Where the harness enters the elbow of our welding robot, spatter and dust get in beside it. Fill that gap.

The harness wears a 36 mm sleeve, whose centre runs 20 mm above a flat steel plate, 3 mm thick. Over it stands the arched spout of a cast cover: inside it is 50 mm wide, slightly more at the plate, and 49 mm high, with a round top. The cover is taken off for service and put back from above, and the seal has to stay in its place meanwhile. The plate has a slot across the harness, 29.6 × 7.6 mm, for that purpose. The sleeve doesn't slide here but may tremble. The harness is threaded through before its plugs go on. 2,000 a year; a mould isn't worth it.

Everything here has one profile through its thickness, so a steel-rule die can cut it from sheet, and no mould is needed. I choose chloroprene rubber, 8 mm thick: it doesn't keep burning when spatter lands on it.

The outline follows the spout's arch but is 1.4 mm larger all round, so the cover squeezes it as it goes on. Over the sleeve the rubber is 12.4 mm high and gives by 11 per cent; beside it, it is thinner and gives by about 16. That seals without lifting the cover.

The 36 mm hole sits 20 mm above the plate, on the sleeve's own line, so the harness isn't pushed aside. It needs no slit, as the harness is threaded first.

A foot 30 mm wide drops 3 mm into the plate's slot. It is 0.4 mm larger than the slot both ways and grips there when the cover is off.

The part in CadQuery (millimetres):

```python
"""Spout seal. It fills the spout round the grey sleeve; its foot stands in a slot of the cable plate."""

import math
import cadquery as cq


def polar(radius, angle, centre=(0, 0)):
    return centre[0] + radius * math.cos(math.radians(angle)), centre[1] + radius * math.sin(math.radians(angle))


SEAL_T, SEAL_SQUEEZE = 8, 1.4  # thickness; oversize all round the arch, which squeezes the rubber by 11 to 16 per cent
PLATE_T = 3
SPOUT_DEPTH = 53
SLEEVE_D = 36  # the grey harness sleeve
SPOUT_ROOM = SLEEVE_D + 14, SPOUT_DEPTH - 4
SPOUT_SEAL_FOOT = 30
SPOUT_SEAL_EYE = 20


def arch(width, height, below, oversize):
    """The foot and the top of the arch's right side, and its crown.

    The sides are tangents from the crown's circle to corners of radius 1 that lie below the base line.
    """
    radius, crown_y = width / 2, height - width / 2
    rise = crown_y + below + 1
    lean = math.degrees(math.atan2(rise, -radius) - math.acos((1 - radius) / math.hypot(radius, rise)))
    radius += oversize
    foot_x = (radius + crown_y * math.sin(math.radians(lean))) / math.cos(math.radians(lean))
    return (foot_x, 0), polar(radius, lean, (0, crown_y)), (0, crown_y + radius)


foot, shoulder, crown = arch(*SPOUT_ROOM, 1, SEAL_SQUEEZE)

seal = (
    cq.Workplane("XY")
    .moveTo(-foot[0], foot[1])
    .lineTo(*foot)
    .lineTo(*shoulder)
    .threePointArc(crown, (-shoulder[0], shoulder[1]))
    .close()
    .extrude(SEAL_T)
)
seal = seal.union(cq.Workplane("XY").rect(SPOUT_SEAL_FOOT, 2 * PLATE_T).extrude(SEAL_T))
seal = seal.cut(cq.Workplane("XY").center(0, SPOUT_SEAL_EYE).circle(SLEEVE_D / 2).extrude(SEAL_T))

result = seal
```
